- Job: guide twelve leads and hoses, 4 to 6 mm thick, up through the hollow base reducer of a robot arm, and keep them off its fast input.
- Datum: the reducer's output face, heights counted upward.
- Output: its mouth is 29 mm in bore and 3 mm deep. It turns up to ±170° with the shoulder above.
- Input sleeve: 29 mm bore, from −4 to −35.5 mm, followed by a pulley of the same bore to −46 mm with screw heads to −49 mm. All turn at up to 3,750 rpm.
- Shoulder, screwed down on the output face: a recess 34 mm across and 2 mm deep, then a 30 mm opening.
- The largest plug to pass measures 15 × 18 mm across.
- Greased surroundings, no load but rubbing leads.
- 10,000 a year.

The leads must not touch the fast input, so the tube is fixed to the slow output and hangs free inside the input. At 28 mm outside it clears the 29 mm sleeve by 0.5 mm all round. A 1.5 mm wall leaves a 25 mm bore, and the plug's 23.4 mm diagonal passes.

It reaches 50 mm down, 1 mm past the pulley's screw heads. At the top a 3 mm collar, 29.1 mm across, presses into the output's mouth. Above it a 2 mm flange fills the shoulder's recess and is trapped there, so the tube can't creep out even if the press fit relaxes.

Acetal is slippery and kind to cable sheaths. I turn it instead of moulding it. Half a degree of draft over 52 mm would take 0.9 mm off the bore at one end, and the plug would still pass the 24.1 mm left; but a moulded collar varies by about 0.1 mm either way, which is all that its press fit has. Edges are broken by 0.4 mm where the leads enter and leave.

The part in CadQuery (millimetres):

```python
"""J1 cable tube."""

import cadquery as cq

UNIT_BORE = 29
outside, bore, flange, length = 28, 25, 34, 50  # cable tube: outside, bore, flange, length behind it
TUBE_FLANGE, TUBE_COLLAR, TUBE_PRESS = 2, 3, 0.1  # a tube's collar is pressed into the mouth of its unit's output, and the link traps its flange on that output
edge = 0.4  # chamfer on every standing corner

tube_r = outside / 2
bore_r = bore / 2
collar_r = (UNIT_BORE + TUBE_PRESS) / 2
flange_r = (flange - 0.2) / 2

# half section as (radius, z)
half_section = [
    (tube_r - edge, -length),
    (tube_r, -length + edge),
    (tube_r, -TUBE_COLLAR),
    (collar_r - edge, -TUBE_COLLAR),
    (collar_r, -TUBE_COLLAR + edge),
    (collar_r, 0),
    (flange_r - edge, 0),
    (flange_r, edge),
    (flange_r, TUBE_FLANGE - edge),
    (flange_r - edge, TUBE_FLANGE),
    (bore_r + edge, TUBE_FLANGE),
    (bore_r, TUBE_FLANGE - edge),
    (bore_r, -length + edge),
    (bore_r + edge, -length),
]

tube = cq.Workplane("XZ").polyline(half_section).close().revolve(360, (0, 0, 0), (0, 1, 0))

result = tube
```
